- Rear half of the white cover over a robot's right shoulder. It moves with the upper arm.
- Datum: the shoulder joint's centre; x towards the body, y back, z up.
- Front half: a ball-topped sleeve of 54 mm radius that meets this one at y = 0.
- Upper arm's cover: starts just below z = -68.
- Arm frame: offers a flat rear face at y = -25, with M3 threads at x = ±13, z = -52.
- Roll drive: 76 mm across, lies along the y axis inside the cover.
- Shoulder link: a 44 mm wide arm at y = 35 to 45 that leaves towards the body. The cover turns past it by 100°.
- Round cap: 80 mm across, fixed to that link behind the joint.
- Shoulder hood: fixed to that link by two screws from behind. It laps over the upper part of the cover's body side, from x = 7 on, with a gap of 1.4 mm at its edge.
- Loads: knocks and handling only. It must come off with a screwdriver or key from behind.
- 20 a year, and no money for a mould.

A double-curved shell at 20 a year, without a mould, points to PA12 powder printing. The wall is 2.5 mm, and the outside carries on the front half's surface with a 0.6 mm seam.

The cap and link stand still while this shell turns, so the back has a round opening of 85 mm. That leaves 2.5 mm round the cap. A second opening on the body side lets the link out when the arm hangs.

The frame's threads lie far forward, at y = -25. Two 9 mm posts reach in to them at z = -52, which keeps them 11 mm clear of the roll drive. Each is hollow for the screw and key, with a 4 mm floor under the head. Two shorter posts near the lower edge take the screws into the front half. All four are reached from behind. The hood must come off first, by its own two screws; then the shell draws out to the rear, past cap and link.

The part in CadQuery (millimetres):

```python
"""Right back dome shell."""

import math
import cadquery as cq

ARM_SKIN = ((54, -3, 3, -3, 3, 2), (52, -14, 14, -14, 14, 2), (46, -28, 28, -28, 28, 2), (36, -40, 40, -40, 40, 2), (20, -50, 50, -50, 50, 2), (0, -53, 54, -54, 54, 2), (-22, -51, 54, -55, 55, 2.05),
            (-48, -49, 52, -53, 53, 2), (-80, -49, 49, -50, 50, 2))
WALL = 2.5  # of the limbs' shells
SEAM = 0.6
FAR = 500  # beyond any link


def even(rows, count):
    """Rows at even steps, on curves that pass through the given ones and never overshoot them."""
    steps = [math.hypot(b[0] - a[0], max(abs(v - u) for u, v in zip(a[1:5], b[1:5]))) for a, b in zip(rows, rows[1:])]
    rates = [[(v - u) / h for u, v in zip(a, b)] for a, b, h in zip(rows, rows[1:], steps)]
    slopes = [rates[0], *([2 * p * q / (p + q) if p * q > 0 else 0 for p, q in zip(a, b)] for a, b in zip(rates, rates[1:])), rates[-1]]
    out = []
    for i in range(count):
        s, k = i * sum(steps) / (count - 1), 0
        while k < len(steps) - 1 and s > steps[k]:
            s, k = s - steps[k], k + 1
        t, h = s / steps[k], steps[k]
        out.append([(1 + 2 * t) * (1 - t) ** 2 * a + t * (1 - t) ** 2 * h * p + t * t * (3 - 2 * t) * b + t * t * (t - 1) * h * q
                    for a, b, p, q in zip(rows[k], rows[k + 1], slopes[k], slopes[k + 1])])
    return out


def round_row(row, count, start):
    """Points round one row; start is the first one's angle from the middle of the back."""
    z, x0, x1, y0, y1, n = row
    turns = [2 * math.pi * k / count + math.radians(start) for k in range(count)]
    full = [(abs(math.sin(t)) ** n + abs(math.cos(t)) ** n) ** (-1 / n) for t in turns]
    return [cq.Vector((x0 + x1 + (x1 - x0) * r * math.sin(t)) / 2, (y0 + y1 + (y1 - y0) * r * math.cos(t)) / 2, z) for t, r in zip(turns, full)]


def skin(rows, under=0.0, start=30, around=24):
    """The smooth solid through rows, or the one that lies so far under its surface."""
    rings = [round_row(row, around, start) for row in even(rows, min(2 * len(rows), 20))]
    wires = []
    for i, ring in enumerate(rings):
        before, after = rings[max(i - 1, 0)], rings[min(i + 1, len(rings) - 1)]
        outward = [(ring[(k + 1) % around] - ring[k - 1]).cross(after[k] - before[k]).normalized() for k in range(around)]
        points = [p - n * under for p, n in zip(ring, outward)]
        if i in (0, len(rings) - 1):
            level = sum(p.z for p in points) / around
            points = [cq.Vector(p.x, p.y, level) for p in points]
        edge = cq.Edge.makeSpline(points, periodic=True, parameters=[float(k) for k in range(around + 1)])
        wires.append(cq.Wire.assembleEdges([edge]))
    return cq.Workplane(obj=cq.Solid.makeLoft(wires))


def rods(places, y, d, length):
    """Rods along y from the places (x, z)."""
    return cq.Workplane("XZ", origin=(0, y, 0)).pushPoints(places).circle(d / 2).extrude(-length)


CLEARANCE = 3.4
DOME_MOUNTS = ((-13, -52), (13, -52))
DOME_TIES = ((30, -56), (-30, -60))
ARM_LINK_Y = -25
POST_D, SINK_D, MOUNT_FLOOR, TIE_FLOOR = 9, 6.2, 4, 3
ARM_SEAM, DOME_CAP_R = -68, 40

# The skin behind the seam and above the arm's seam
room = (
    cq.Workplane("XY")
    .box(2 * FAR, FAR, FAR, centered=(True, False, False))
    .translate((0, SEAM / 2, ARM_SEAM + SEAM / 2))
)
armpit = (
    cq.Workplane("YZ", origin=(-24, 0, 0))
    .center(14.5, -10)
    .rect(83, 88)
    .extrude(-FAR)
    .edges("|X")
    .fillet(12)
)
left = (
    skin(ARM_SKIN)
    .intersect(room)
    .cut(armpit)
    .cut(rods([(0, 0)], 20, 2 * DOME_CAP_R + 5, FAR))
    .cut(skin(ARM_SKIN, WALL))
)

# Posts, ending within the wall
core = skin(ARM_SKIN, WALL / 2)
for places, y in ((DOME_TIES, 0), (DOME_MOUNTS, ARM_LINK_Y)):
    left = left.union(rods(places, y, POST_D, FAR).intersect(core))

# Screw holes and their counterbores
for places, y, floor in ((DOME_TIES, 0, TIE_FLOOR), (DOME_MOUNTS, ARM_LINK_Y, MOUNT_FLOOR)):
    left = left.cut(rods(places, y + floor, SINK_D, FAR))
    left = left.cut(rods(places, y - 1, CLEARANCE, MOUNT_FLOOR + 2))

result = left.mirror("YZ")
```
